This is a dummy air hose for the left side of a toy robot's backpack. It should look like a ribbed hose that ends in a nozzle. 60,000 a year.

It lies on the pack's door, a drum of 145 mm radius about a horizontal axis, 1.6 mm thick, with its summit at z = 229. Positions are y from the centreline and z as height. The door has a round 2.5 mm hole at (15.2, 250.4), and at (22.5, 204.5) a slot 3.3 × 2.5 mm that points toward that hole. A battery lies behind the door, so nothing may come through.

A dummy tank and its strap fill the space out to y = 17.3 between z = 199 and 234. The door ends at y = 29. Children will hook a nail under it.

A hose loose enough to hook would soon be torn off, so this one lies flat on the door along its whole length and is cemented.

Fourteen 4.2 mm beads follow an arc from the upper hole down past the tank. They are about 3.2 mm apart and so run into each other, which leaves continuous necks. Their undersides are cut to the door's curve, and they stand 2.4 mm high. The lower end is a 5.6 × 10 mm nozzle block with four small ribs.

PVC suits it: the thin necks let the part settle onto the curve. Its shrinkage varies, though, and the pegs are 46 mm apart. The upper 2.4 mm peg fits the round hole, and the lower one can shift about 0.45 mm either way in the slot. Both end 0.3 mm short of the door's inner face at their middles, and about 0.1 mm short at the edge nearer the summit, since the door slopes there.

The mould parts through the middle of the beads.

The model, in build123d:

```python
"""Left tank hose."""

import math
from functools import cache
from build123d import *

PEG = 2.4
RELIEF = 0.4  # height of the nozzle's ribs
FAR = 400
PACK_R, PACK_CROWN = 145, (-58.5, 229)  # radius and summit of the curved back
DOOR_THICK = 1.6
HOSE_PATH, HOSE_BEADS, HOSE_D, NOZZLE = [(15.2, 250.4), (20.5, 233), (22.5, 210)], 14, 4.2, (22.5, 204.5)
NOZZLE_RIBS, NOZZLE_PITCH = 4, 2


def spot(axis, u, v, w):
    """The point (u, v) of an outline that lies at w along the axis."""
    return Vector(*{"x": (w, u, v), "y": (u, w, v), "z": (u, v, w)}[axis])


def corners(points):
    return [(Vector(p[0], p[1]), p[2] if len(p) > 2 else 0) for p in points]


def oblong(u0, u1, v0, v1, radius=0):
    return [(u0, v0, radius), (u1, v0, radius), (u1, v1, radius), (u0, v1, radius)]


def centred(at, width, height, radius=0):
    return oblong(at[0] - width / 2, at[0] + width / 2, at[1] - height / 2, at[1] + height / 2, radius)


def slope(angle):
    return math.tan(math.radians(angle))


def inset(points, by):
    """The outline moved inward by one distance, or by one for each edge."""
    c, n = corners(points), len(points)
    by = by if isinstance(by, (list, tuple)) else [by] * n
    hand = math.copysign(1, sum(c[k - 1][0].cross(c[k][0]).Z for k in range(n)))
    out = []
    for k, (p, radius) in enumerate(c):
        a, b = (p - c[k - 1][0]).normalized(), (c[(k + 1) % n][0] - p).normalized()
        turn = a.cross(b).Z * hand
        move = (b * by[k - 1] - a * by[k]) / turn if abs(turn) > 1e-6 else Vector(-a.Y, a.X) * hand * by[k]
        out.append((p.X + move.X, p.Y + move.Y, radius and max(radius - math.copysign(1, turn) * min(by[k - 1], by[k]), 0.4)))
    return out


def outline(axis, points, w):
    """Lines and corner arcs; an arc that would overrun its edge is made smaller."""
    c, n = corners(points), len(points)
    sides = [c[(k + 1) % n][0] - c[k][0] for k in range(n)]
    halves = [math.radians(sides[k - 1].get_angle(sides[k])) / 2 for k in range(n)]
    runs = [c[k][1] * math.tan(halves[k]) for k in range(n)]
    room = [min(1, 0.96 * sides[k].length / (runs[k] + runs[(k + 1) % n] + 1e-9)) for k in range(n)]
    place, arcs = lambda p: spot(axis, p.X, p.Y, w), []
    for k, (p, _) in enumerate(c):
        run, a, b = runs[k] * min(room[k - 1], room[k]), sides[k - 1].normalized(), sides[k].normalized()
        bulge = (b - a).normalized() * run * math.tan(halves[k] / 2) if run > 1e-6 else Vector()
        arcs.append([place(q) for q in (p - a * run, p + bulge, p + b * run)])
    edges = []
    for arc, following in zip(arcs, arcs[1:] + arcs[:1]):
        if (arc[0] - arc[2]).length > 1e-6:
            edges.append(Edge.make_three_point_arc(*arc))
        edges.append(Edge.make_line(arc[2], following[0]))
    return Wire(edges)


def block(axis, *levels):
    """A loft with straight sides through (w, outline) levels."""
    return Solid.make_loft([outline(axis, points, w) for w, points in levels], ruled=True)


def prism(axis, points, w0=-FAR, w1=FAR, draft=0):
    """An extrusion from w0 to w1 that narrows by its draft."""
    if draft:
        return block(axis, (w0, points), (w1, inset(points, abs(w1 - w0) * slope(draft))))
    return Solid.extrude(Face(outline(axis, points, w0)), spot(axis, 0, 0, w1 - w0))


def rod(axis, at, d, w0, w1, draft=0):
    """A round feature of diameter d at w0 that widens toward w1 by its draft."""
    plane = Plane(spot(axis, at[0], at[1], w0), x_dir=spot(axis, 0.6, 0.8, 0), z_dir=spot(axis, 0, 0, w1 - w0))
    if draft:
        return Solid.make_cone(d / 2, d / 2 + abs(w1 - w0) * slope(draft), abs(w1 - w0), plane)
    return Solid.make_cylinder(d / 2, abs(w1 - w0), plane)


def pack_drum(t):
    """The curved back alone, t under its skin."""
    return rod("y", (PACK_CROWN[0] + PACK_R, PACK_CROWN[1]), 2 * (PACK_R - t), -45, 45)


def back_x(z):
    """Where the curved back of the pack is at height z."""
    return PACK_CROWN[0] + PACK_R - math.sqrt(PACK_R ** 2 - (z - PACK_CROWN[1]) ** 2)


def hose_pegs(side=1):
    return [(side * y, z) for y, z in (HOSE_PATH[0], NOZZLE)]


@cache
def make_left_tank_hose():
    path = Edge.make_three_point_arc(*[(0, y, z) for y, z in HOSE_PATH])
    with BuildPart() as part:
        with Locations(*[(back_x((p := path @ (k / (HOSE_BEADS - 1))).Z) - 0.3, p.Y, p.Z) for k in range(HOSE_BEADS)]):
            Sphere(HOSE_D / 2, rotation=(20, 30, 0))
        add(pack_drum(-2.6) & prism("x", centred(NOZZLE, 5.6, 10, 0.8), -50, -70))
        ribs = [(NOZZLE[0], NOZZLE[1] + (k - NOZZLE_RIBS / 2) * NOZZLE_PITCH + 0.3) for k in range(NOZZLE_RIBS)]
        add([pack_drum(-2.6 - RELIEF) & prism("x", centred(at, 5, NOZZLE_PITCH / 2), -50, -70) for at in ribs])
        add(pack_drum(-0.05), mode=Mode.SUBTRACT)
        add([rod("x", at, PEG, back_x(at[1]) + DOOR_THICK - 0.3, back_x(at[1]) - 1) for at in hose_pegs()])
    return part.part


result = make_left_tank_hose()
```
